This is the metal core of a robot finger's last joint; 800 a year, for dry rooms. Datum: the joint's pin, x along it, y to the finger's back, z to the tip.

- The link before it ends in two lugs, 10 mm over both, rounded at 5.3 mm about the pin. In front they are cut back to 2.7 mm about it, so that the coupling dowel swings past as the joint bends. A 2.02 mm hardened dowel turns in them and is held by your part.
- A coupling link between the lugs pulls on a second 2.02 mm dowel at y −3.5, z 1.9, with up to 300 N. The link lies to one side, and its pull acts at x −2.05.
- A spring's leg presses toward the back at y 5.6, 5.2 mm beyond the pin.
- A force sensor, 5 × 6.5 × 1 mm, sits centred at z 17 facing the palm. Its 0.8 mm lead runs back to the joint.
- A rubber cap is bonded on in front of the plane y 2.5. It ends at z 26 and is 16 mm wide.

The pad takes 10 N.

The part is a fork at one end and a fingernail at the other, milled from 6061-T6 because both pin holes and the fork must agree.

The fork is 10.3 mm wide, which gives each lug 0.15 mm of play. Its ears are 1.85 mm thick. Their middles stand 6.075 mm either side of the centre and the coupling link pulls 2.05 mm off it, so at 300 N the nearer ear takes 300 × (6.075 + 2.05) / 12.15 = 201 N. The coupling dowel bears on it with 201 / (1.85 × 2) = 54 MPa, far below the alloy's yield of about 275 MPa. Both holes are 2.00 mm, so the dowels press in.

Behind the joint a wall 1.4 mm thick runs across the fork, with its inner face at y 5.6. The spring's leg pushes on it.

A slot 6 mm wide leads the sensor's wire to the joint. It ends at z 13.5, just before the sensor, which lies on a solid flat at y −1.5.

The back plate has its front face at y 2.5 for the cap. It thins to 1.8 mm at z 25.2, so the rubber reaches past the metal. The core narrows toward the tip to leave rubber at its sides.

The model, in build123d:

```python
"""Fingertip."""

import functools
import math
from collections import namedtuple
from build123d import *

GAP = 0.3  # between the round end of a link and its neighbour
SIDE_PLAY = 0.15  # between an ear and its lug
BACK_WALL = 1.4
CORNER, HOLLOW = 1.7, 2.5  # inside corners of milled pockets, and of outlines
PIN_D, SMALL_PIN_D = 3, 2  # hardened dowels
LEAD_IN = 0.3
SMALL_LEAD_IN = 0.15
PIN_FIT = 0.02
PIN_SIZES = {PIN_D: PIN_D, SMALL_PIN_D: SMALL_PIN_D + PIN_FIT}  # the small dowels are bought oversize, and take the smallest reamer
PIN_HOLE, SMALL_PIN_HOLE = (size - PIN_FIT for size in PIN_SIZES.values())
SMALL_PIN_EYE = 2.07  # of what turns on them
SLOT = 6
LUG = 2
TONGUE = SLOT + 2 * LUG
FORK = TONGUE + 2 * SIDE_PLAY
HEEL_FROM = 2  # the flats on the ears that stop a driven joint begin this far from the pin


class Joint(namedtuple("Joint", "r web ears pin")):
    """Radius of ears and lugs, depth of the fork, width over the ears, and the pin."""

    floor = property(lambda j: j.r + GAP)
    back = property(lambda j: j.floor + BACK_WALL)


BASE = Joint(7, 9.5, 16, PIN_D)
END = Joint(5.3, 6.5, 14, SMALL_PIN_D)
ROOT = BASE._replace(web=7.3, ears=15.4)
ROOT_LUG_R = 6
Coupler = namedtuple("Coupler", "foot head eye bore")
EYE_D = 3.8
SECOND_COUPLER = Coupler((1.9, 3.6), (-3.5, 1.9), EYE_D, SMALL_PIN_EYE)
Tip = namedtuple("Tip", "length joint neck width narrows core seat nose ear_pin")
FINGERTIP = Tip(26, END, 3.4, 12.8, 10, 12.5, (-1.5, 20.5), 3, SECOND_COUPLER.head)
NAIL_Y = 2.5  # face of a tip's back plate, on which its cap lies
EAR_RISE = 0.9
TOUCH = (5, 1, 6.5)


def polar(r, degrees):
    return r * math.cos(math.radians(degrees)), r * math.sin(math.radians(degrees))


def side(x):
    """The y-z plane at x; it extrudes toward +x."""
    return Plane.YZ.offset(x)


def front(y):
    """The x-z plane at y; it extrudes toward the palm."""
    return Plane.XZ.offset(-y)


def span(plane, u0, u1, v0, v1, r=0):
    """A rectangle from corner to corner."""
    with BuildSketch(plane) as sketch:
        with Locations(((u0 + u1) / 2, (v0 + v1) / 2)):
            Rectangle(abs(u1 - u0), abs(v1 - v0))
        if r:
            fillet(sketch.vertices(), r)
    return sketch.sketch


def shape(plane, corners, r=0):
    """A polygon, with all its corners rounded by r."""
    turning = sum(a[0] * b[1] - a[1] * b[0] for a, b in zip(corners, [*corners[1:], corners[0]]))
    with BuildSketch(plane) as sketch:
        Polygon(*corners[::1 if turning > 0 else -1], align=None)
        if r:
            fillet(sketch.vertices(), r)
    return sketch.sketch


def both_ends(spots, half):
    """The mouths of cross holes at (y, z), in the faces at x = -half and half."""
    return [Pos(way * half, y, z) * Rot(0, way * 90, 0) for y, z in spots for way in (-1, 1)]


def mirrored(right):
    return [*right, *((-u, v) for u, v in right[::-1])]


def at_corners(sketch, *spots):
    return [v for v in sketch.vertices() if any(math.dist((v.X, v.Y), s) < 0.01 for s in spots)]


def ear_edges(j, start=180):
    """An ear from its palm side round to its back: round in front, with a flat heel behind. On BASE the heel stops the joint at straight; on this part it stays GAP clear."""
    sole = j.floor if j is BASE else j.r
    heel_end = (math.sqrt(j.back ** 2 - sole ** 2), -sole)
    with BuildLine() as ear:
        RadiusArc(polar(j.r, start), (0, -j.r), -j.r)
        Polyline((0, -j.r), *[(HEEL_FROM, -sole)] * (j is BASE), heel_end)
        RadiusArc(heel_end, (j.back, 0), -j.back)
    return ear.edges()


def hood(j):
    """Where the back wall of a fork begins."""
    return ROOT_LUG_R + GAP if j is ROOT else 1


@functools.cache
def tip_outline(tip):
    """A tip from the side: ear, core, sensor seat and nail."""
    j, (seat_y, seat_end), end = tip.joint, tip.seat, tip.length - 0.8
    corner = (-j.r, tip.ear_pin[1] + EAR_RISE)
    throat = (-tip.neck, corner[1] + max(j.r - tip.neck, 1.5))
    with BuildSketch() as outline:
        with BuildLine():
            add(ear_edges(j))
            Polyline((-j.r, 0), corner, throat, (-tip.neck, tip.core - 2), (seat_y, tip.core + 0.5), (seat_y, seat_end), (NAIL_Y, seat_end + 1.5), (NAIL_Y, end), (NAIL_Y + 1.8, end))
            Line((j.back, 0), (j.back, tip.core))
            TangentArc((j.back, tip.core), (NAIL_Y + 1.8, end), tangent=(0, 1))
        make_face()
        fillet(at_corners(outline, corner), CORNER)
        fillet(at_corners(outline, (seat_y, tip.core + 0.5), (NAIL_Y, seat_end + 1.5), throat), HOLLOW)
    return outline.sketch


def nail_outline(tip):
    end, half = tip.length - 0.8, tip.width / 2
    nose = Vector(0, end - tip.nose) + polar(tip.nose, 25)
    with BuildSketch() as outline:
        with BuildLine():
            Polyline((0, -BASE.back), (BASE.back, -BASE.back), (BASE.back, tip.core - 2), (half, tip.core - 2), (half, tip.core))
            TangentArc((half, tip.core), nose, tangent=(0, 1))
            RadiusArc(nose, (0, end), -tip.nose)
            mirror(about=Plane.YZ)
        make_face()
    return outline.sketch


def core_outline(tip):
    """What stands in front of the nail, inside the cap."""
    half, seat = tip.width / 2, TOUCH[0] / 2 + 0.8
    right = [(BASE.back, -BASE.back), (BASE.back, tip.joint.floor), (half, tip.joint.floor), (half, tip.narrows), (half - 1.4, tip.core + 0.5), (seat, tip.seat[1] - 2), (seat, tip.length)]
    return shape(Plane.XY, mirrored(right))


@functools.cache
def tip_blank(tip):
    j, far = tip.joint, 2 * BASE.back
    with BuildPart() as part:
        extrude(side(0) * tip_outline(tip), amount=j.ears / 2, both=True)
        for way in (-1, 1):
            extrude(span(side(way * tip.width / 2), -far, far, j.floor, 2 * tip.length), amount=way * far, mode=Mode.SUBTRACT)
        extrude(front(0) * nail_outline(tip), amount=far, both=True, mode=Mode.INTERSECT)
        extrude(span(front(NAIL_Y), -far, far, 0, 2 * tip.length) - front(NAIL_Y) * core_outline(tip), amount=far, dir=(0, -1, 0), mode=Mode.SUBTRACT)
    return part.part


def tip_holes(tip):
    j = tip.joint
    return [("the joint pin's hole", [(0, 0)], PIN_SIZES[j.pin] - PIN_FIT, j.ears, LEAD_IN), ("the hole in the ears", [tip.ear_pin], SMALL_PIN_HOLE, j.ears, SMALL_LEAD_IN)]


tip = FINGERTIP

j, far = tip.joint, 2 * BASE.back
with BuildPart() as part:
    add(tip_blank(tip))
    extrude(span(front(j.floor), -FORK / 2, FORK / 2, -far, j.web, CORNER), amount=far, mode=Mode.SUBTRACT)
    extrude(span(front(far), -FORK / 2, FORK / 2, -far, hood(j), CORNER), amount=far, mode=Mode.SUBTRACT)
    extrude(span(front(j.floor), -SLOT / 2, SLOT / 2, 0, tip.core + 1, CORNER), amount=far, mode=Mode.SUBTRACT)  # way of the touch sensor's lead
    for _, spots, d, width, lead_in in tip_holes(tip):
        with Locations(*both_ends(spots, width / 2)):
            CounterSinkHole(d / 2, d / 2 + lead_in, width / 2, 90)

result = part.part
```
